This part turns with the forearm of a prosthetic arm, and a sprung tooth drops into it to lock the elbow.

Datum: elbow axis, forearm level; 0° is forward, 90° up. The forearm turns 85° down and 34° up from there.

- Tooth: at 65°, 2.95 mm wide at 21 mm radius, flanks tapered 3°, tip at 20.1 mm, where its bar comes to rest on a cam. Its bar clears a radius of 23.2 mm.
- Lock at both ends of travel and at steps of 20° or less.
- Stop when bent: a 6 mm pin, centre at 15.5 mm radius and 206°.
- Stop when straight: a rubber face 6 mm forward of the axis, 16.7 mm below it.
- A fixed bridge lies 11 mm below the axis and ends 5.4 mm forward of it.
- Shaft: hexagon, 11.98 mm across flats, with a corner at 0°. Two sleeves, 15.95 mm in diameter and 6 mm apart, must centre the part before the shaft goes in.
- Width available: 8.4 mm.
- Torque: 70 N m locked.
- 100 a year.

The travel is 119°, which seven steps of 17° fill exactly. That gives eight notches, from 31° to 150° on the part.

At 21 mm radius 70 N m is 3.3 kN. The outer radius is 22 mm and the notches go down to 19.2 mm, so the tooth never bottoms. Their flanks match its 3° taper. At 21 mm radius they stand 3 mm apart, and the cam keeps the tooth from sinking until they grip it, so the tooth has 0.05 mm of play, or 0.14° at the elbow.

The land beyond the last notch is the weakest: 2.3 mm wide at its foot and 8 mm thick. 3,330 N x 1.8 mm on 7 mm³ is about 860 MPa. This calls for 42CrMo4 hardened to 45 HRC; between notches the lands are 2.9 mm wide and see 540 MPa.

A flat 6 mm from the axis meets the rubber, and a radial face at 161° meets the stop pin after 34°. The hub's 10.5 mm radius passes the bridge.

The outline is milled and the hexagon broached. A recess 1 mm deep in each face takes a sleeve's end and leaves 6 mm of hexagon.

CAD program (CadQuery, mm):

```python
"""Lock sector."""

import math
import cadquery as cq

EXTENSION, FLEXION = 85, 34  # down and up from the level forearm
PLAY = 0.05  # running fit
BRIDGE_FRONT = 3
BUMPER_T = 3
ELBOW_BUSH = (16, 18, 12, 24)
HEXAGON = 12
SLEEVE_PILOT = 1
SECTOR_R, SECTOR_HUB, SECTOR_T, SECTOR_END = 22, 10.5, 8, 161
NOTCHES, NOTCH_PITCH, NOTCH_W, NOTCH_ROOT, NOTCH_TAPER = 8, 17, 3, 19.2, 3  # the taper locks itself
LOCK_ANGLE, LOCK_R = 65, 21  # where the bar's tooth stands


def polar(r, angle):
    return r * math.cos(math.radians(angle)), r * math.sin(math.radians(angle))


def lock_tooth(width, tip, r):
    """A notch or the tooth in it, on +X and pointing at the elbow axis; the width holds at the lock's radius."""
    flank = [(x, width / 2 + (x - LOCK_R) * math.tan(math.radians(NOTCH_TAPER))) for x in (tip, SECTOR_R + 2)]
    return (
        cq.Workplane("XY")
        .polyline(flank + [(x, -y) for x, y in flank[::-1]])
        .close()
        .extrude(SECTOR_T / 2, both=True)
        .edges("|Z")
        .edges("<X")
        .fillet(r)
    )


bumper = BRIDGE_FRONT + BUMPER_T
sector_start = EXTENSION - math.degrees(math.acos(bumper / SECTOR_R))

sector = (
    cq.Workplane("XY")
    .moveTo(*polar(SECTOR_R, sector_start))
    .threePointArc(polar(SECTOR_R, EXTENSION), polar(SECTOR_R, SECTOR_END))
    .lineTo(0, 0)  # the face that meets the stop pin
    .lineTo(*polar(bumper, EXTENSION))
    .close()  # the face that meets the bumper
    .extrude(SECTOR_T / 2, both=True)
)
sector = sector.union(cq.Workplane("XY").circle(SECTOR_HUB).extrude(SECTOR_T / 2, both=True))

notch = lock_tooth(NOTCH_W, NOTCH_ROOT, 1)
for i in range(NOTCHES):
    sector = sector.cut(notch.rotate((0, 0, 0), (0, 0, 1), LOCK_ANGLE - FLEXION + i * NOTCH_PITCH))

hexagon = cq.Workplane("XY").polygon(6, HEXAGON / math.cos(math.radians(30))).extrude(SECTOR_T / 2, both=True)
sector = sector.cut(hexagon)

for side in ("<Z", ">Z"):  # the sleeves' noses centre it before the shaft goes in
    sector = sector.faces(side).workplane(origin=(0, 0, 0)).hole(ELBOW_BUSH[0] + PLAY, SLEEVE_PILOT)

result = sector
```
